- Turns the hood of a drone dock through 180°.
- Datum: the hood's axis, seen from outside with the hood shut; 0° points to the rear, angles run anticlockwise. The hood opens anticlockwise.
- Driven by a 50-tooth idler, module 2, 20° pressure angle, 200 from the axis at 331.2°.
- Bolted to the inner face of a 224 hub disc: M8 threads on a 196 circle at 174, 222, 270 and 318°; 6 mm dowels at 184 and 294°.
- A bearing housing of 120 diameter stands inside it.
- It carries a stop arm on its inner face at 0°, 20 wide, from radius 84 to 148, with M8 threads at 94 and 132.
- It carries two magnets, 10 x 12: radius 114 at 215°, radius 135 at 150°.
- Worst torque: 281 N m, set by a clutch.
- Sheltered, but damp. 150 a year.

The idler and its distance fix a wheel of 150 teeth, but half a turn uses only 75 of them. A sector saves steel and leaves the rest of the circle free. I keep teeth 60 to 153. The mesh runs from tooth 138 to tooth 63, and the extra length past 360° is there to hold the stop arm.

The blank is laser-cut from 12 mm C45, drilled in a jig, hobbed and zinc plated. At 281 N m the teeth see 281 / 0.15 = 1.9 kN. With a form factor of 0.46 that is 1875 / (12 x 2 x 0.46) = 170 MPa, which C45 carries without hardening.

The bore of 164 clears the bearing housing by 22. The stop arm's screws are countersunk on the outer face, because that face lies against the hub disc. The magnets sit in 10.1 holes right through the plate. Dowel holes are reamed together with the disc.

The part in FreeCAD (millimetres):

```python
"""Sector gear."""

import math
import FreeCAD as App
import Part
from FreeCAD import Vector

HOOD_SWING = 180
HUB_PCD = 196
SECTOR_BOLTS = range(174, 319, 48)
SECTOR_PINS = (184, 294)
ARM_SCREWS = [(94, 0), (132, 0)]
HOOD_SWITCHES = [(114, 215, 0), (135, 330, HOOD_SWING)]  # two fixed switches that face the gear's inner side: radius, angle, and how far the hood has turned when the switch's magnet arrives
HOOD_MODULE = 2
SECTOR_TEETH = 150
HOOD_BACKLASH = 0.15
SECTOR_T = 12
SECTOR_FROM = 60
SECTOR_TO = 153
SECTOR_BORE = 164
MAGNET_D = 10
CLEAR = {3: 3.4, 4: 4.5, 5: 5.5, 6: 6.6, 8: 9, 10: 11, 12: 13.5}
SUNK = 2.24


def polar(r, angle):
    return r * math.cos(math.radians(angle)), r * math.sin(math.radians(angle))


MAGNET_HOLES = [polar(r, a - swing) for r, a, swing in HOOD_SWITCHES]


def toothed(module, teeth, backlash, first=0, last=None):
    """Edges of involute teeth of 20 degrees, from gap to gap; tooth 0 lies on +x."""
    pitch, pressure, step = module * teeth / 2, math.radians(20), 360 / teeth
    base, tip, root = pitch * math.cos(pressure), pitch + module, pitch - 1.25 * module
    involute = lambda a: math.tan(a) - a
    half = lambda r: math.degrees((math.pi * module / 2 - backlash) / (2 * pitch) + involute(pressure) - involute(math.acos(min(base / r, 1))))
    flank = [(r, half(r)) for r in (pitch - module, pitch - module / 2, pitch, pitch + module / 2, tip)]
    toe = (root, min(flank[0][1] + math.degrees(0.2 * module / root), 0.45 * step))
    edges = []
    for middle in (k * step for k in range(first, teeth if last is None else last + 1)):
        at = lambda r, a: Vector(*polar(r, middle + a), 0)
        sides = []
        for s in (-1, 1):
            curve = Part.BSplineCurve()
            curve.interpolate([at(r, s * a) for r, a in flank])
            sides.append([
                Part.LineSegment(at(root, s * step / 2), at(root, s * toe[1])).toShape(),
                Part.LineSegment(at(toe[0], s * toe[1]), at(flank[0][0], s * flank[0][1])).toShape(),
                curve.toShape(),
            ])
        edges += sides[0]
        edges.append(Part.Arc(at(tip, -half(tip)), at(tip, 0), at(tip, half(tip))).toShape())
        edges += reversed(sides[1])
    return edges


def holes(points, d, sunk=None):
    """Holes through the whole gear, countersunk from the top if asked."""
    drills = []
    for x, y in points:
        drill = Part.makeCylinder(d / 2, SECTOR_T + 2, Vector(x, y, -1))
        if sunk:
            drill = drill.fuse(Part.makeCone(0, sunk / 2, sunk / 2, Vector(x, y, SECTOR_T - sunk / 2)))
        drills.append(drill)
    return drills


start, end = ((k + s / 2) * 360 / SECTOR_TEETH for k, s in ((SECTOR_FROM, -1), (SECTOR_TO, 1)))
inner = [Vector(*polar(SECTOR_BORE / 2, a), 0) for a in (start, (start + end) / 2, end)]
root = HOOD_MODULE * (SECTOR_TEETH / 2 - 1.25)

teeth = toothed(HOOD_MODULE, SECTOR_TEETH, HOOD_BACKLASH, SECTOR_FROM, SECTOR_TO)
back = [
    Part.LineSegment(Vector(*polar(root, end), 0), inner[2]).toShape(),
    Part.Arc(inner[2], inner[1], inner[0]).toShape(),
    Part.LineSegment(inner[0], Vector(*polar(root, start), 0)).toShape(),
]
gear = Part.Face(Part.Wire(teeth + back)).extrude(Vector(0, 0, SECTOR_T))

drills = holes([polar(HUB_PCD / 2, a) for a in SECTOR_BOLTS], CLEAR[8])
drills += holes([polar(HUB_PCD / 2, a) for a in SECTOR_PINS], 6)
drills += holes(ARM_SCREWS, CLEAR[8], sunk=8 * SUNK)
drills += holes(MAGNET_HOLES, MAGNET_D + 0.1)

result = gear.cut(drills)
Part.show(result)
```
